Carries the upright motor that drives a robot's lift through a timing belt, and lets the belt be tensioned. Datum: the motor's axis, on top of the posts below.
- Posts: M4 threads at (29, 12), (−29, −8) and (29, −12).
- Motor, standing on top: 40 mm square, 30 mm spigot, two M4 screws from above at (−16.3, −16.3) and (16.3, 16.3). It weighs 0.85 kg. Its screws reach 5 mm below its face.
- The pulley hangs below, 22 mm across. The belt pulls at −39° to x, reversed, with at most 290 N, about 14 mm under the posts' tops.
- Tensioning: 3.5 mm along the belt
- A neighbour's lugs, 6.5 mm in radius, stand at (17, 31) and (30, 30) at the same height.
- Dry, inside a cover; 3,650 a year

The belt pulls below the plate, so it tips the motor as well as dragging it: 290 N × 16 mm = 4.6 N m about the plate's middle. Beside the motor's opening 10.7 mm of width remain. At 5 mm thick that gives about 105 MPa even without the motor's own flange helping, well under the 235 MPa of mild steel.

The same 5 mm is all thread for the motor's screws, so no nuts are needed below, where the pulley turns.

A flat outline with holes is work for the laser; the two threads follow in a jig, then zinc plating. Three slots, 4.5 mm wide, lie along the belt and give 3.5 mm of travel. The posts' screws then hold the plate by friction.

The opening is 30.3 mm, so the spigot drops in freely; the slots set the place, so it needs no fit. A 41 mm square carries the motor, and three rounded lugs reach the posts without touching the neighbour's.

CAD program (CadQuery, mm):

```python
"""Lift motor plate."""

import math
import cadquery as cq


def polar(r, angle, about=(0, 0)):
    return about[0] + r * math.cos(math.radians(angle)), about[1] + r * math.sin(math.radians(angle))


def circle_of(r, count, first=0, about=(0, 0)):
    return [polar(r, first + 360 * k / count, about) for k in range(count)]


def outline(circles):
    """The closed outline of a string drawn anticlockwise round circles (x, y, r)."""
    normals = []
    for a, b in zip(circles, circles[1:] + circles[:1]):
        lean = (a[2] - b[2]) / math.dist(a[:2], b[:2])
        normals.append(math.degrees(math.atan2(b[1] - a[1], b[0] - a[0]) - math.acos(lean)))
    wire = cq.Workplane("XY")
    for k, (x, y, r) in enumerate(circles):
        sweep = (normals[k] - normals[k - 1]) % 360
        start, middle, end = (polar(r, normals[k - 1] + sweep * t, (x, y)) for t in (0, 0.5, 1))
        wire = wire.lineTo(*start) if k else wire.moveTo(*start)
        wire = wire.threePointArc(middle, end)
    return wire.close()


def oblong(x0, x1, y0, y1, r):
    return [(x1 - r, y1 - r, r), (x0 + r, y1 - r, r), (x0 + r, y0 + r, r), (x1 - r, y0 + r, r)]


CLEARANCE = {3: 3.4, 4: 4.5, 5: 5.5}
MOTOR_40 = dict(spigot=30, holes=circle_of(23, 2, 135))
LIFT_BELT = dict(angle=-39)
PLATE_T = 5
EAR_R = 6.5
SLOT_TRAVEL = 3.5
LIFT_EARS = [(29, 12), (-29, -8), (29, -12)]
MOTOR_TAPS = [(x, -y) for x, y in MOTOR_40["holes"]]
MOTOR_PAD = oblong(-20.5, 20.5, -20.5, 20.5, 5)
ears = [(*spot, EAR_R) for spot in LIFT_EARS]
plan = [ears[0], *MOTOR_PAD[:2], ears[1], *MOTOR_PAD[2:], ears[2]]

result = (
    outline(plan)
    .extrude(PLATE_T)
    .faces(">Z")
    .workplane(origin=(0, 0, 0))
    .hole(MOTOR_40["spigot"] + 0.3)
    .pushPoints(LIFT_EARS)
    .slot2D(SLOT_TRAVEL + CLEARANCE[4], CLEARANCE[4], LIFT_BELT["angle"])
    .cutThruAll()
    .pushPoints(MOTOR_TAPS)
    .hole(4)
)
```
